Carries a gripper's fingertip on two swinging links.

- Datum: the fingertip's seat, depth measured down from it; x = 0 at the inner pin.
- Inner pin at depth 10.9; outer pin at x 17.9, depth 17.4. Both are 5 mm and turn in polymer bushes, 6 across and 10 long, pressed into this part.
- The links' forks are 10.4 wide. Their floors lie 21 from the inner pin and 15 from the outer, and the part swings between them. With the gripper open, the fingertip folds inward until this part's lower edge meets the outer fork's floor. That is its stop, 24° before the part lines up with the inner link.
- Fingertip: two M3 screws at x 0.6 and 10.6, reaching 4 deep; two 2 mm dowels, 6 long, at x -3.6 and 5.6, half in each piece. Its foot reaches to x 16.
- Load: 125 N sideways, 60 above the seat, pushing toward +x; up to 550 N at each pin.
- Quantity: 16,000 a year.

The forks set the thickness: 10 mm leaves 0.2 mm a side, and is the bushes' full length. At 550 N a bush sees 550/(5 × 10) = 11 MPa. The part is a flat blade, so it is milled from 6061 flat bar.

The seat is 22 mm long, to resist tipping. 125 N × 60 mm = 7.5 Nm turns the fingertip about the seat's end near x 16, and pulls the further screw with about 430 N, which an M3 bears. Two tight dowels keep the pad square, so the screws needn't locate it.

One screw stands right over the inner bush. Its thread is therefore only 5 mm deep; the drill's point stops just under 1 mm above the bush hole.

The lower corners are rounded to 5 mm and stay close to the pins, so that the blade can swing inside the forks. The straight edge between them is the folding stop, so it must not be cut back.

The model, in OpenSCAD:

```openscad
// Distal link, drawn where it stands in the open gripper: x runs from the gripper's axis, z up from the tool face.
// The fingertip's seat is at z = 178, and the inner pin at x = 80.9.

$fn = 96;
eps = 0.01;

DOWEL_FIT = 0.02;
CORE = 2.5;
POINT = 118;
KNUCKLE = [30.6, 87.5];
INNER_PIVOT = [12.7, 94];
LINK = 100;
OPEN_ANGLE = 43;
BLADE_T = 10;
TIP_SEAT = 178;
TIP_HEEL = 97;
TIP_SCREWS = [81.5, 91.5];
BUSH_D = 6;
TIP_PINS = [77.3, 86.5];
PIN_DEPTH = 4.5;
TIP_THREAD = 5;
DRILL_DEPTH = 6.2;

function swung(point, length = LINK) =
    point + length * [sin(OPEN_ANGLE), cos(OPEN_ANGLE)];

OUTER_PIN = swung(KNUCKLE);
INNER_PIN = swung(INNER_PIVOT);

function xy(corner) = [corner[0], corner[1]];
function unit(v) = v / norm(v);

// A flat convex outline, counterclockwise, whose corners [x, y, radius] are rounded.
module rounded(corners, steps = 24) {
    n = len(corners);
    polygon([
        for (i = [0 : n - 1])
            let (
                here = xy(corners[i]),
                r = corners[i][2],
                a = unit(xy(corners[(i + n - 1) % n]) - here),
                b = unit(xy(corners[(i + 1) % n]) - here),
                half = acos(a * b) / 2,
                centre = here + unit(a + b) * r / sin(half),
                first = here + a * r / tan(half) - centre,
                start = atan2(first[1], first[0]),
                sweep = 180 - 2 * half
            )
            for (k = [0 : steps])
                let (t = start + sweep * k / steps)
                centre + r * [cos(t), sin(t)]
    ]);
}

// A blind hole along -z, with the drill's point.
module drilled(d, depth) {
    rotate_extrude()
        polygon([
            [0, eps], [d / 2, eps], [d / 2, -depth],
            [0, -depth - d / 2 / tan(POINT / 2)]
        ]);
}

// A blind thread along -z, with the core hole under it.
module tapped(d, thread) {
    r = CORE / 2;
    rotate_extrude()
        polygon([
            [0, eps], [d / 2, eps], [d / 2, -thread], [r, -thread],
            [r, -DRILL_DEPTH], [0, -DRILL_DEPTH - r / tan(POINT / 2)]
        ]);
}

// A blind hole along -z in which a dowel is tight.
module pin_grip(d) {
    drilled(d - DOWEL_FIT, PIN_DEPTH);
}

module pin_hole(point, d) {
    translate([point[0], 0, point[1]])
        rotate([90, 0, 0])
            cylinder(d = d, h = 60, center = true);
}

module distal_outline() {
    rounded([
        [INNER_PIN[0] - 6, TIP_SEAT, 1],
        [INNER_PIN[0] - 6, INNER_PIN[1] - 4, 5],
        [OUTER_PIN[0] + 5.5, OUTER_PIN[1] - 8, 5],
        [OUTER_PIN[0] + 5.5, OUTER_PIN[1] + 4, 5],
        [TIP_HEEL, TIP_SEAT, 1]
    ]);
}

difference() {
    rotate([90, 0, 0])
        linear_extrude(height = BLADE_T, center = true)
            distal_outline();
    for (p = [INNER_PIN, OUTER_PIN])
        pin_hole(p, BUSH_D);
    for (x = TIP_SCREWS)
        translate([x, 0, TIP_SEAT])
            tapped(3, TIP_THREAD);
    for (x = TIP_PINS)
        translate([x, 0, TIP_SEAT])
            pin_grip(2);
}
```
